In a vane-type air actuator, one rubber piece has to seal the joint between shell and base, and also keep air from passing under the turning hub from one room to the other. Heights are from the floor of the base's groove.
- The groove follows the shell's mouth (88.1 x 25.5 mm, 11.5 mm corners) from 0.1 to 2.4 mm outside it and is 1.3 mm deep. The shell's flat foot closes it, all but the inner 0.4 mm, which lies under the mouth's lead-in.
- A trough 7.45 mm wide crosses the middle, between two fences 5.8 mm high.
- The hub, which tapers from 14.7 mm in radius at one end to 14.5 mm at the other, turns half a turn about an axis 22.8 mm up, parallel to the trough.
- The chamber's side walls are 25.45 mm apart at the foot, where a lead-in 1.4 mm high opens the mouth by a further 0.5 mm all round, and the shell is lowered over the seal.
- 8 bar from either side, greased, -10 to +60 °C.
- 20,000 a year.

Both jobs meet at the ends of the trough, where two separate seals would leave a leak. I mould them as one piece in nitrile rubber, which stands the grease and the temperature.

The ring is 1.4 mm wide and 1.8 mm thick, and starts 0.55 mm outside the mouth, just clear of the lead-in, so that the flat foot presses on its whole width. In a 1.3 mm groove it is squeezed by 0.5 mm, and the groove's 2.3 mm width leaves it room to bulge.

The saddle across the middle is 7 mm wide between the fences and narrows to a 4 mm crest, which keeps the rubbing face small. The hub's underside is 8.1 mm up at its thick end and 8.3 mm at its thin end, and the crest 9 mm, so it presses 0.9 mm into the hub at the thick end and 0.7 mm at the thin one.

The saddle is 27.45 mm long, so each end stands 1 mm into the chamber's wall, and still 0.5 mm at the foot's edge, where the lead-in is widest. The ends taper to 4 mm wide, as lips, and their top edges have 1 mm chamfers so that the shell slides on over them.

CAD program (OpenSCAD, mm):

```openscad
// Base seal. A saddle that presses on the vane's hub and both walls, and a ring under the shell's foot. It lies on z = 0.

$fn = 96;

AXIS_H = 43;
ROOM_R = 43.5;
ROOM_HALF = 12.5;
ROOM_ROUND = 11.5;
FINE_DRAFT = 0.6;  // on faces that seal or fit as they leave the tool
FLARE = 1.5;  // the walls spread toward the open side
SEAT = 21.5;
GASKET_IN = 0.55;
GASKET_OUT = 1.95;
GASKET_T = 1.8;
GASKET_ROUND = 0.55;
GROOVE_DEEP = 1.3;
SADDLE_W = 7;
SADDLE_CREST = 4;
SADDLE_SQUEEZE = 0.9;
FENCE_TOP = 26;
SADDLE_END = 1;
SADDLE_TAPER = 3.5;  // each end is a lip that stands into the wall
FOOT = AXIS_H - SEAT;
HUB_R = 14.7;
eps = 0.01;

// The chamber's opening at the shell's foot.
length = ROOM_R + FOOT * tan(FLARE);
width = ROOM_HALF + FOOT * tan(FINE_DRAFT);

floor_z = SEAT - GROOVE_DEEP;
end = width + SADDLE_END;
body = SADDLE_W / 2;
lip = SADDLE_CREST / 2;
top = AXIS_H - HUB_R + SADDLE_SQUEEZE - floor_z;

// A polygon from its right half, listed from bottom to top.
module symmetric(right) {
    polygon(concat(right, [for (i = [len(right) - 1 : -1 : 0]) [-right[i][0], right[i][1]]]));
}

module saddle() {
    intersection() {
        rotate([90, 0, 0])
            linear_extrude(2 * end, center = true)
                symmetric([[body, 0], [body, FENCE_TOP - floor_z], [lip, top]]);

        // the shell slides on over these chamfers
        rotate([90, 0, 90])
            linear_extrude(SADDLE_W + 2 * eps, center = true)
                symmetric([[end, 0], [end, top - SADDLE_END], [end - SADDLE_END, top]]);
    }
}

module plan() {
    translate([0, 0, -eps])
        linear_extrude(AXIS_H)
            symmetric([[lip, -end], [body, SADDLE_TAPER - end], [body, end - SADDLE_TAPER], [lip, end]]);
}

// The ring's section, at its distance from the centre of a corner.
module section() {
    translate([ROOM_ROUND + GASKET_IN, 0])
        offset(r = GASKET_ROUND, $fn = 48)
            offset(delta = -GASKET_ROUND)
                square([GASKET_OUT - GASKET_IN, GASKET_T]);
}

module ring() {
    x = length - ROOM_ROUND;
    y = width - ROOM_ROUND;

    for (a = [0, 180]) rotate(a) {
        // corners
        translate([x, y, 0])
            rotate_extrude(angle = 90) section();
        translate([-x, y, 0])
            rotate(90) rotate_extrude(angle = 90) section();

        // straight sides
        translate([x, 0, 0])
            rotate([90, 0, 0])
                linear_extrude(2 * (y + eps), center = true) section();
        translate([0, y, 0])
            rotate([90, 0, 90])
                linear_extrude(2 * (x + eps), center = true) section();
    }
}

union() {
    intersection() {
        saddle();
        plan();
    }
    ring();
}
```
